Two servos make up a small robot's upper arm: one lifts the arm sideways, the other bends the elbow. This part is all that joins them. Datum: the upper servo's axis, which runs fore and aft, at the middle of its case.

- Both cases: 32 mm wide, 34 mm between mounting faces, from 11.5 mm before the axis to 38.5 behind it. M2 threads 13.5 mm either side of the middle, 14.5, 22.5 and 30.5 mm from the axis. A pad 21 mm wide lies between them from 12 to 33 mm, and a 22 mm horn turns on the axis.
- Upper servo: tail down, mounting faces front and rear.
- Elbow servo: lying fore and aft, centred below, its axis in front and running across. That axis is at most 65 mm below the datum.
- Torque: 1.5 N m at stall from either servo.
- Indoor use. 80 a year.

The two cases stand at right angles, so a square base with two flanges up and two down grips both. It is cut and folded in one piece from 1.5 mm aluminium 5052.

The base lies close under the upper tail. With 38.5 mm of tail, 1.5 for the bend, 1.5 of sheet, 1.5 for the lower bend and half a case of 16, the elbow axis comes 59 mm below the datum. Centring the lower case puts it 13.5 mm ahead.

Flanges stand 34.2 mm apart, 0.1 clear a side. The upper pair are prongs on both sides of the pad, with one screw each: 1.5 N m over 27 mm and two faces is 28 N a screw. The lower pair are narrow strips that use only the upper row of threads, and stop 0.3 mm short of pad and horn. Their screws are 16 mm apart and take 1,500 / (2 × 16) = 47 N each. The front hole of each strip begins only 1.3 mm from the bend, where this sheet wants about 3 mm, so folding would pull it oval. These two are therefore left out of the flat cut, and drilled 2.4 mm after folding. An M2 screw has only 0.2 mm to spare all round in them, so a jig guides the drill, pinned in the rear hole and set against the strip's lower edge. The model shows the finished part, with all its holes; a flat pattern taken from it must lose these two.

The base has an 18 mm hole in its middle.

CAD program (CadQuery, mm):

```python
"""Arm link. Holds the roll servo above it, and the elbow servo crosswise below.
The origin is the middle of the base's underside, 41.5 below the roll servo's axis; z points up, and -y to the front."""

import math
import cadquery as cq

T, BEND = 1.5, 1.5  # sheet thickness, inside radius
ROOT = T + BEND  # where a flange's flat begins, above the underside of its base
M2_FREE = 2.4
CASE, NOSE, TAIL = 16, 11.5, 38.5  # half width; from the axis to each end
FLANGE = 17
PAD_HALF, PAD_SPAN = 10.5, (12, 33)
DODGE = PAD_HALF + 0.3  # what lies on a flange keeps this far from its middle
ROW = 13.5
NEAR, FAR = 14.5, 30.5
SADDLE = FLANGE + 0.1  # inner faces of the brackets that slip over a case
LINK_DROP = TAIL + BEND + T
ELBOW_Y = (NOSE - TAIL) / 2

edge, half, row = SADDLE - BEND, CASE - 2.5, -BEND - CASE + ROW
nose, tail = ELBOW_Y + NEAR - 3.5, ELBOW_Y + FAR + 3
diag = math.sqrt(0.5)

base = (
    cq.Workplane("XY")
    .box(2 * edge, 2 * edge, T, centered=(True, True, False))
    .edges("|Z")
    .chamfer(edge - half)
    .faces(">Z")
    .workplane(origin=(0, 0, 0))
    .hole(18)
)

# A cheek on a servo's flange: two prongs beside its pad, with a screw in each
screw = LINK_DROP - FAR
top = screw + 3
notch = LINK_DROP - PAD_SPAN[1] - 0.5
cheek = (
    cq.Workplane("XZ", origin=(0, SADDLE + T, 0))
    .polyline([
        (half, ROOT), (CASE, ROOT + 2.5), (CASE, top), (DODGE, top), (DODGE, notch),
        (-DODGE, notch), (-DODGE, top), (-CASE, top), (-CASE, ROOT + 2.5), (-half, ROOT),
    ])
    .close()
    .extrude(T)
    .edges("|Y and >Z")
    .fillet(1.5)
    .edges("|Y")
    .edges(cq.selectors.BoxSelector((-DODGE - 0.1, 0, notch - 0.1), (DODGE + 0.1, 2 * SADDLE, notch + 0.1)))
    .fillet(0.5)
    .faces(">Y")
    .workplane(origin=(0, 0, 0))
    .pushPoints([(-ROW, screw), (ROW, screw)])
    .hole(M2_FREE)
)
cheek_bend = (
    cq.Workplane("YZ", origin=(-half, 0, 0))
    .moveTo(edge, 0)
    .threePointArc((edge + ROOT * diag, ROOT - ROOT * diag), (edge + ROOT, ROOT))
    .hLine(-T)
    .threePointArc((edge + BEND * diag, ROOT - BEND * diag), (edge, T))
    .close()
    .extrude(2 * half)
)
cheek = cheek.union(cheek_bend)

flag = (
    cq.Workplane("YZ", origin=(SADDLE, 0, 0))
    .polyline([
        (-half, -BEND), (tail, -BEND), (tail, row - 2.7),
        (nose, row - 2.7), (nose - 4, row - 2.2), (-half, row - 2.2),
    ])
    .close()
    .extrude(T)
    .edges("|X and >Y")
    .fillet(1.5)
    .edges("|X")
    .edges("<Y")
    .edges("<Z")
    .fillet(1)
    .faces(">X")
    .workplane(origin=(0, 0, 0))
    .pushPoints([(ELBOW_Y + h, row) for h in (NEAR, FAR)])
    .hole(M2_FREE)  # the near one lies close to the bend: not cut in the flat, but drilled after folding
)
flag_bend = (
    cq.Workplane("XZ", origin=(0, half, 0))
    .moveTo(edge, T)
    .threePointArc((edge + ROOT * diag, -BEND + ROOT * diag), (edge + ROOT, -BEND))
    .hLine(-T)
    .threePointArc((edge + BEND * diag, -BEND + BEND * diag), (edge, 0))
    .close()
    .extrude(2 * half)
)
flag = flag.union(flag_bend)

link = (
    base
    .union(cheek)
    .union(cheek.mirror("XZ"))
    .union(flag)
    .union(flag.mirror("YZ"))
)

result = link
```
